- Links neighbouring tubes at the open side of a condenser, so that propane runs through all of them in turn.
- Each end goes 8 mm deep into a copper tube end and is brazed. The tube's 6.25 mm bore runs on behind, with no shoulder.
- The two tube ends are parallel, 28 mm apart between centres, and end level with each other 10.4 mm outside a steel plate.
- The case wall is 41.4 mm from that plate. Two things stand nearer: a steel handle plate in front of some of the bends, 34.9 mm from the plate, and an upright 6 mm copper pipe, whose axis is 34.4 mm from the plate and passes in front of one end of each bend. The bends lie 30° off level.
- Pressure up to 23 bar, three times that without bursting; vibration from a compressor.
- 10,500 a year.

The sockets settle the tube: 6 mm outside leaves 0.125 mm all round, a gap that silver braze fills by capillary action. Copper to copper brazes readily and expands alike.

The 28 mm spacing gives a 14 mm radius, 2.3 times the diameter, so the tube bends without wrinkling. Each leg has 12 mm of straight: 8 mm goes into the socket and 4 mm stays outside, which keeps the joint off the curve, where the tube is no longer quite round. The bore has no shoulder, so a 4 mm gauge between tube end and curve sets the depth for brazing. The bend then ends 31.4 mm from the plate, 10 mm short of the case wall but only 3.5 mm short of the handle plate. The upright pipe passes 3.9 mm from the curve.

With a 0.8 mm wall, the outside of the bend thins to about 0.66 mm. At 23 bar the stress there is 2.3 × 4.4/(2 × 0.66) = 8 MPa, so three times the pressure gives only 23 MPa.

The part in build123d (millimetres):

```python
"""Return bend. The origin lies midway between its two ends, 2.4 mm outside the steel plate; +X points away from the plate."""

from build123d import *

LINE = (6, 0.8)
TUBE_PITCH = 28
CUT = Mode.SUBTRACT
X = Vector(1, 0, 0)


def tube(d, wall, path):
    with BuildPart() as bent:
        for wire in path:
            wound = wire.edges()[0].geom_type == GeomType.BSPLINE
            with BuildSketch(Plane(wire @ 0, z_dir=X if wound else wire % 0)):
                Circle(d / 2)
                if wall:
                    Circle(d / 2 - wall, mode=CUT)
            sweep(path=wire, is_frenet=wound)
    return bent.part


def u_run(leg):
    r = TUBE_PITCH / 2
    with BuildLine() as line:
        Line((0, -r), (leg, -r))
        CenterArc((leg, 0), r, -90, 180)
        Line((leg, r), (0, r))
    return [line.wire()]


RETURN_RUN = u_run(12)

result = tube(*LINE, RETURN_RUN)
```
